Front bearing of a transfer switch's drive. Depths count from the deck, (x, y) from the main shaft.
- Stand on four M3 pillars at (±38.5, ±11.5), ending at depth 52, within 86 × 46 (40 in front of 55). Leave two corners free for the key lead, beyond x 36 and y ±15.5.
- Hold a shaft bush, 12 × 6, and an M8 ball plunger at (0, -16).
- Stop a cam lug at ±90°: radius 18.5, 4 wide, depth 41.5 to 44.3. Clear the cam's disc behind it, radius 23, depth 29.5 to 41.5. A forced handle gives 4.5 N m.
- Guide two interlock bolts, 2 thick, at y 16 and x ±0.8 to ±7.8; the lug hits them with 281 N. Their arms reach out to x ±32 at depth 48.2 to 51.2, and the bolts drop by 4 from there. Seat their 3 mm springs, which press on the arms, at x ±24.7.
- Guide a 4 mm push rod at (-22.5, -15.5), pushed sideways by a wedge at depth 65; a 3 mm lock bolt at (9.5, 0); and a slide's runner, 2.1 wide at its foot, at y -10.4. Stop the slide after 8 of travel, with the runner's end at x 19.4, and carry its flange at y 18.7, depth 68.9.
- Carry microswitches at (19, 2.5) and (-20.6, 7.8), the second adjustable by ±0.9, and grip their leads.
- 20,000 a year.

So many guides and seats round one shaft would need a stack of brackets in metal. Moulded in glass-filled, flame-retardant polyamide they come in one piece, in fixed positions to each other.

The base is a plate 85 × 39 × 3, stiffened by ribs 5 high. The bush is pressed into a 16.4 boss with 0.09 of interference.

Two blocks stop the lug. Each takes 4500/18 = 250 N, about 9 from the plate. They are 15 long in the direction of the blow and 4.8 wide, so they bend with only 250 × 9/180 = 12.5 MPa.

The interlock bolts run in a guide 18 long, which holds them upright when the lug hits their tips. It still needs a proof test at 4.5 N m.

The push rod's guide is 26 long. The wedge acts 10 in front of it, so the mouth carries only (26 + 10)/26 = 1.4 times the side force. Forks guide the slide's runner, and slots let its microswitch be set.

The model, in build123d:

```python
"""Bearing bridge."""

import math
from build123d import *

DRAFT = 0.5
WALL = 2
BLEND, ROOT = 0.8, 0.5  # radii of a moulding's inside corners, and at the foot of its ribs and bosses
SMALL_PILOT = 1.75  # hole for a 2.2 thread-forming screw
CLEAR = 3.4
SMALL_BOSS_D = 5
LOADED_TIGHT = 0.09
RIB_T = 1.6
TIE_T = 0.6 * WALL
INTERLOCK_SPRING = (3, 0.25, 10, 16.5, 8.5)  # 0.8 to 1.5 N
SNAP_Z = 45
LEVER_OFF = 70
LEVER_X = 29
LEVER_T = 4
TAPPET_REACH, TAPPET_ANGLE, TAPPET_R = 16.5, 24, 2  # a toe on each side of the lever; at off the front one lifts the interlock bolt
NOSE_DEPTH = 73
PILLARS = [(x, y) for x in (-38.5, 38.5) for y in (-11.5, 11.5)]
SELECTOR_Z = 29.5
SELECTOR_T = 12
SELECTOR_FACE = SELECTOR_Z + SELECTOR_T
SELECTOR_ROOT_R = 0.6
DETENT_R = 16
STOP_LUG_W = 4
STOP_R, STOP_W, STOP_L = 18, 4.8, 15
SET_SLOT_W, SET_RANGE = 2.2, 1.8  # a roller switch slides in two slots, and is clamped where it trips 0.5 short of its cam's crest
BEARER_Z, BEARER_W, BEARER_H, BEARER_T, BEARER_RIB_H = 52, 85, 39, 3, 5
LEAD_WAY_X, LEAD_WAY_Y = 36, 15.5  # two corners of the bridge are notched for the key lead
SWITCH_BOSS_Z = 46.4  # behind the bridge
BEARER_FACE, DETENT_BOSS_TOP = BEARER_Z + BEARER_T, BEARER_Z + WALL
ROD_AT = (-22.5, -15.5)
ROD_D = 4
ROD_GUIDE_L = 26
INTERLOCK_Y = 16
INTERLOCK_T = 2
INTERLOCK_PLAY = 0.2
INTERLOCK_X = 0.8
INTERLOCK_STEM_W = 7
INTERLOCK_ARM_H = 3
INTERLOCK_END = LEVER_X + LEVER_T - 1
INTERLOCK_SPRING_X = 24.7
INTERLOCK_ROOM = 1
INTERLOCK_GUIDE_FOOT, INTERLOCK_GUIDE_TOP, INTERLOCK_GUIDE_L, INTERLOCK_GUIDE_W = 46, 64, 21, 6.4
SLIDE_TRAVEL = 8
SLIDE_FLANGE_Z = NOSE_DEPTH - 2 * WALL - 0.1
SLIDE_REST_X = -20
SLIDE_REST_L = 14
RUNNER_END, RUNNER_Y, RUNNER_W, RUNNER_PLAY = 11.5, -10.4, 2.3, 0.2
FORK_XS, FORK_L, FORK_H = (-26, 9.5), 3, 3  # guide the runner
SIDE_CAM_X = -14.1
SIDE_CAM_LIFT = 2.7
LOCK_X = 9.5
LOCK_D = 3
BOLT_GUIDE_Z, BOLT_GUIDE_L, BOLT_GUIDE_W = 68, 5.2, 6.6
PAIR_D = 1.9
SLEEVED_PAIR_D = 2.5
WIRE_GRIP = 0.1  # a slot is so much narrower than the lead that is pressed into it
TRAP_L, TRAP_WALL, TRAP_DEPTH = 2.4, 1.4, 3  # a moulded fork that grips a lead; the depth counts to the lead's middle
BRIDGE_TRAP = (0, INTERLOCK_Y - (INTERLOCK_GUIDE_W + PAIR_D) / 2, INTERLOCK_GUIDE_TOP - TRAP_DEPTH)  # keeps the padlock switch's wires off the main shaft
BRIDGE_SLOT = (-39, LEAD_WAY_Y + SLEEVED_PAIR_D / 2)  # grips the permit lead where it leaves the bearing bridge
MICRO_T = 6.4
MICRO_PITCH = 9.5
MICRO_PLUNGER_X, MICRO_PLUNGER_D, MICRO_FREE = -2.5, 2, 8.9
MICRO_ROLLER_X, MICRO_PRESSED = 6.5, 14.3  # it trips with the roller's top at 14.8, and bottoms at 14
PLUNGER_D = 8
BUSH_D = 12
BUSH_L = 8
BUSH_FLANGE_T = 2


def polar(radius, angle):
    return radius * math.cos(math.radians(angle)), radius * math.sin(math.radians(angle))


INTERLOCK_ARM_Z = SNAP_Z - polar(TAPPET_REACH, LEVER_OFF + TAPPET_ANGLE)[0] + TAPPET_R
INTERLOCK_SPRING_Z = INTERLOCK_ARM_Z + INTERLOCK_ARM_H
CUT = Mode.SUBTRACT
SIDES = (-1, 1)
MIDDLE = [(0, 0)]


def stand(outline, places, start, end, mode, draft, edge=0, blend=0, root=0):
    """An outline of the XY plane, extruded at each place from start to end, forward or backward.

    Edge rounds its far edges, blend its sides' edges with them, and root flares its foot.
    """
    with BuildPart(mode=Mode.PRIVATE) as feature:
        extrude(outline, amount=abs(end - start), taper=draft)
        if edge:
            fillet(feature.edges().group_by(Axis.Z)[-1], edge)
        if blend:
            fillet(feature.edges() - feature.edges().group_by(Axis.Z)[0], blend)
        if root:
            size = outline.bounding_box().size
            Box(size.X + 4 * root, size.Y + 4 * root, root, align=(Align.CENTER, Align.CENTER, Align.MAX))
            fillet(feature.faces().filter_by(Plane.XY).sort_by(Axis.Z)[1].inner_wires().edges(), root)
            split(bisect_by=Plane.XY)
    add([Location((x, y, start), (0 if end > start else 180, 0, 0)) * feature.part for x, y in places], mode=mode)


def pad(places, width, height, start, end, mode=Mode.ADD, draft=DRAFT, corner=0, **radii):
    """A rectangle at each place, extruded along Z."""
    with BuildSketch() as outline:
        if corner:
            RectangleRounded(width, height, corner)
        else:
            Rectangle(width, height)
    stand(outline.sketch, places, start, end, mode, draft, **radii)


def boss(places, diameter, start, end, mode=Mode.ADD, draft=DRAFT, **radii):
    """A circle at each place, extruded along Z."""
    with BuildSketch() as outline:
        Circle(diameter / 2)
    stand(outline.sketch, places, start, end, mode, draft, **radii)


def bore(places, diameter, start, end):
    boss(places, diameter, start, end, CUT, 0)


def window(places, width, height, start, end, corner=0):
    pad(places, width, height, start, end, CUT, 0, corner)


def wire_trap(places, diameter, foot, seat, along_x=False):
    """A fork that stands on the face at foot, and grips a lead with its middle at seat."""
    out, slot_w, order = math.copysign(1, seat - foot), diameter - WIRE_GRIP, -1 if along_x else 1
    pad(places, *(slot_w + 2 * TRAP_WALL, TRAP_L)[::order], foot, seat + out * TRAP_DEPTH, corner=ROOT)
    pad(places, *(slot_w, 2 * TRAP_L)[::order], seat + out * TRAP_DEPTH, seat - out * diameter / 2, CUT, edge=ROOT)


def both_ends(xs, y):
    return [(x, up * y) for x in xs for up in (1, -1)]


def switch_holes(place):
    return [tuple((place * Pos(way * MICRO_PITCH / 2, 0)).position)[:2] for way in (-1, 1)]


def lock_switch_place():
    return Pos(LOCK_X + 0.55 + MICRO_FREE, -MICRO_PLUNGER_X, BEARER_FACE) * Rot(0, 0, 90)


def manual_switch_place():
    return Pos(SIDE_CAM_X - MICRO_ROLLER_X, RUNNER_Y + RUNNER_W / 2 + SIDE_CAM_LIFT + MICRO_PRESSED, BEARER_FACE + MICRO_T) * Rot(180, 0, 0)


def setting_slots(switches, start, end):
    """Two slots for each roller switch, toward its cam."""
    with BuildSketch(Plane.XY.offset(start)) as slots:
        for place in switches:
            with Locations(*switch_holes(place)):
                SlotCenterToCenter(SET_RANGE, SET_SLOT_W, rotation=place.y_axis.angle_between(Axis.X))
    extrude(slots.sketch, amount=end - start, mode=CUT)


switch_screws, seat_top = switch_holes(lock_switch_place()), BEARER_Z + BUSH_L - BUSH_FLANGE_T
towers, stems, arms = [[(side * x, INTERLOCK_Y) for side in SIDES] for x in (INTERLOCK_SPRING_X, INTERLOCK_X + INTERLOCK_STEM_W / 2, (INTERLOCK_X + INTERLOCK_END) / 2)]
spring_top, slot_w = INTERLOCK_SPRING_Z + INTERLOCK_SPRING[4], INTERLOCK_T + 2 * INTERLOCK_PLAY
prongs = [(x, RUNNER_Y + up * (RUNNER_W + RIB_T) / 2) for x in FORK_XS for up in SIDES]
edge, rib_end = BEARER_H / 2 - RIB_T, LEAD_WAY_X - 1
with BuildPart() as bridge:
    pad(MIDDLE, BEARER_W, BEARER_H, BEARER_Z, BEARER_FACE, draft=0, corner=3)
    window(both_ends([BEARER_W / 2], BEARER_H / 2), BEARER_W - 2 * LEAD_WAY_X, BEARER_H - 2 * LEAD_WAY_Y, BEARER_Z, BEARER_FACE, corner=WALL)
    pad([(0, (BEARER_H - RIB_T) / 2)], 2 * rib_end, RIB_T, BEARER_FACE, BEARER_FACE + BEARER_RIB_H)
    pad([((PLUNGER_D + rib_end) / 2, -edge)], rib_end - PLUNGER_D, RIB_T, BEARER_FACE, BEARER_FACE + BEARER_RIB_H, root=ROOT)
    boss(MIDDLE, BUSH_D + 2 * WALL + 0.4, BEARER_FACE, seat_top, root=ROOT)
    boss([(0, -DETENT_R)], PLUNGER_D + 2 * WALL + 1.4, DETENT_BOSS_TOP, SELECTOR_FACE + 2)
    boss([ROD_AT], ROD_D + 2 * RIB_T, BEARER_Z, BEARER_FACE - ROD_GUIDE_L, root=0.3)
    boss(switch_screws, SMALL_BOSS_D, BEARER_Z, SWITCH_BOSS_Z, root=ROOT)
    pad([(side * STOP_R, 0.15 - (STOP_LUG_W + STOP_L) / 2) for side in SIDES], STOP_W, STOP_L, BEARER_Z, SELECTOR_FACE + SELECTOR_ROOT_R, corner=BLEND, root=2 * BLEND)  # stops at I and II
    # Forks, rest and stop of the slide latch
    pad(prongs, FORK_L, RIB_T, BEARER_FACE, BEARER_FACE + FORK_H)
    pad([(SLIDE_REST_X, (BEARER_H - RIB_T) / 2)], SLIDE_REST_L, RIB_T, BEARER_FACE, SLIDE_FLANGE_Z - RUNNER_PLAY)
    pad([(RUNNER_END + SLIDE_TRAVEL + WALL / 2 - 0.1, RUNNER_Y)], WALL, 2 * WALL, BEARER_FACE, BEARER_FACE + FORK_H)
    # Guide of the lock bolt, open toward its microswitch
    pad([(LOCK_X + WALL - BOLT_GUIDE_L / 2, 0)], BOLT_GUIDE_L, BOLT_GUIDE_W, BEARER_FACE, BOLT_GUIDE_Z, corner=BLEND)
    boss([(LOCK_X, 0)], LOCK_D + 0.35, BOLT_GUIDE_Z, BEARER_FACE, CUT)
    pad([(LOCK_X + WALL, 0)], LOCK_D, MICRO_PLUNGER_D + 0.6, BOLT_GUIDE_Z, BEARER_FACE, CUT)
    # Guide of the interlock bolts, and towers for their springs
    for end in (INTERLOCK_GUIDE_FOOT, INTERLOCK_GUIDE_TOP):
        pad([(0, INTERLOCK_Y)], INTERLOCK_GUIDE_L, INTERLOCK_GUIDE_W, DETENT_BOSS_TOP, end, corner=BLEND)
    for end in (SWITCH_BOSS_Z, spring_top + TIE_T):
        boss(towers, INTERLOCK_SPRING[0] + 2 * RIB_T, DETENT_BOSS_TOP, end)
    for end in (INTERLOCK_GUIDE_FOOT, INTERLOCK_GUIDE_TOP):
        pad(stems, INTERLOCK_STEM_W + 2 * INTERLOCK_PLAY, slot_w, end, DETENT_BOSS_TOP, CUT)
    pad(arms, INTERLOCK_END - INTERLOCK_X + 2 * INTERLOCK_PLAY, slot_w, INTERLOCK_GUIDE_FOOT, BEARER_Z + INTERLOCK_ROOM, CUT)
    boss(towers, INTERLOCK_SPRING[0] + 0.5, SWITCH_BOSS_Z, spring_top, CUT)
    bore(MIDDLE, BUSH_D - LOADED_TIGHT, BEARER_Z, seat_top)
    bore([(0, -DETENT_R)], PLUNGER_D, SELECTOR_FACE, BEARER_FACE)  # M8
    for end in (BEARER_FACE, BEARER_FACE - ROD_GUIDE_L):
        boss([ROD_AT], ROD_D + 0.4, end, BEARER_FACE - ROD_GUIDE_L / 2, CUT)
    bore(switch_screws, SMALL_PILOT, SWITCH_BOSS_Z + 1.4, BEARER_FACE)
    setting_slots([manual_switch_place()], BEARER_Z, BEARER_FACE)
    bore(PILLARS, CLEAR, BEARER_Z, BEARER_FACE)
    # A fork and a slot grip the permit lead
    wire_trap([BRIDGE_TRAP[:2]], PAIR_D, BEARER_FACE, BRIDGE_TRAP[2], along_x=True)
    window([(BRIDGE_SLOT[0], BEARER_H / 2)], SLEEVED_PAIR_D - WIRE_GRIP, BEARER_H - 2 * LEAD_WAY_Y, BEARER_Z, BEARER_FACE, corner=BLEND)

result = bridge.part
```
